The front of a small drone's centre frame needs a wall that keeps dust and fingers out of the gap between its two plates, and that guides two arms into place before they are screwed down. Measured from the frame's centre, midway between the plates: their inner faces lie 11 mm up and down; each plate is 4 mm thick, ends within 68 mm forward and has 3.4 mm holes 62 mm forward and 22 mm to either side. The arms are 22 mm square tubes running out at 45 degrees to left and right, and their flanged inner ends begin 53.5 mm from the centre. The wall may reach 73 mm forward and 14 mm up and down. It carries only handling loads, outdoors, and 100 are needed a year.

One piece has to close, locate and guide, and 100 a year will not repay a mould, so it is sintered in PA12.

The wall is 1 mm thick, 111 mm long and 27.6 mm high. Two 3.1 mm pegs stand behind it and enter both plates by 2.5 mm, so the plates trap the wall and it needs no screws. A 0.8 mm web ties each peg to the wall, and a rib 88 mm long stiffens the span.

A thin floor joins two fences, 4 mm high, which run along the arms with 0.2 mm of clearance. Each fence ends in a toe 53.3 mm from the centre. With the arm's flange against the toe, its screw holes line up.

The part in CadQuery (millimetres):

```python
"""Front band."""

import math
import cadquery as cq

TUBE = 22
PRINT_GAP, SLIDE_GAP = 0.2, 0.4     # a sintered piece: pushed on, sliding
BODY_HALF = 73
BAND_H = 28
TIE_AT = 62
WALL_HALF, WALL_T, WALL_H, RIB_T = 55.6, 1, TUBE - SLIDE_GAP, 0.8
WALL_OUT = BODY_HALF - PRINT_GAP
PEG_D = 3.1
PEG_L = 2.5
END_PEG_X = 22
GUIDE_H, GUIDE_END_R, GUIDE_TOE = 4, 90, 2                                       # one fence beside each arm's root
TUBE_ROOT_R = 55
BUSH_FLANGE = 1.5


def turned(x, y, angle):
    c, s = math.cos(math.radians(angle)), math.sin(math.radians(angle))
    return x * c - y * s, x * s + y * c


def mirrored(half):
    """A closed outline from its half on the +x side."""
    return [*half, *((-x, y) for x, y in reversed(half))]


def beside_arm(r, across):
    """A point beside an arm, in a wall's own frame."""
    x, y = turned(r, across, 45)
    return x, y - WALL_OUT


def wall_blank(peg_x, floor_from):
    """A wall between two arms: outer face on y = 0, the body's centre toward -y. Its floor begins floor_from away from that centre."""
    inset, side, stop = WALL_OUT - TIE_AT, TUBE / 2 + PRINT_GAP, TUBE_ROOT_R - BUSH_FLANGE - PRINT_GAP
    fence = [(stop, side - GUIDE_TOE), (stop, side), (GUIDE_END_R, side), (GUIDE_END_R, side + WALL_T), (stop - WALL_T, side + WALL_T), (stop - WALL_T, side - GUIDE_TOE)]
    pegs, floor_edge = [(-peg_x, -inset), (peg_x, -inset)], (side + WALL_T / 2) * math.sqrt(2)
    wall = (
        cq.Workplane("XY", origin=(0, 0, -TUBE / 2 - PEG_L))
        .pushPoints(pegs)
        .circle(PEG_D / 2)
        .extrude(TUBE + 2 * PEG_L)
        .edges("<Z or >Z")
        .chamfer(0.4)
    )
    sleeves = cq.Workplane("XY").pushPoints(pegs).cylinder(WALL_H, 2)
    ribs = (
        cq.Workplane("XY")
        .pushPoints([(x, y + inset / 2 - 0.25) for x, y in pegs])
        .box(RIB_T, inset - 0.5, WALL_H)
    )
    plate = cq.Workplane("XY", origin=(0, -WALL_T / 2, 0)).box(2 * WALL_HALF, WALL_T, BAND_H - SLIDE_GAP)
    base = cq.Workplane("XY", origin=(0, 0, -WALL_H / 2))
    # fences that guide each arm, with a toe for it to stop on
    guide = base.polyline([beside_arm(*corner) for corner in fence]).close().extrude(GUIDE_H)
    # a floor from fence to fence
    floor = (
        cq.Workplane("XY", origin=(0, 0, -WALL_H / 2))
        .polyline(mirrored([(r - floor_edge, r - WALL_OUT) for r in (floor_from, WALL_OUT - WALL_T)]))
        .close()
        .extrude(RIB_T)
    )
    return (
        wall.union(sleeves)
        .union(ribs)
        .union(plate)
        .union(guide)
        .union(guide.mirror("YZ"))
        .union(floor)
    )


blank = wall_blank(END_PEG_X, TIE_AT - 3)
# stiffening rib
rib = cq.Workplane("XY", origin=(0, -WALL_T - 1.25, WALL_H / 4)).box(4 * END_PEG_X, 2.5, WALL_T)

result = blank.union(rib)
```
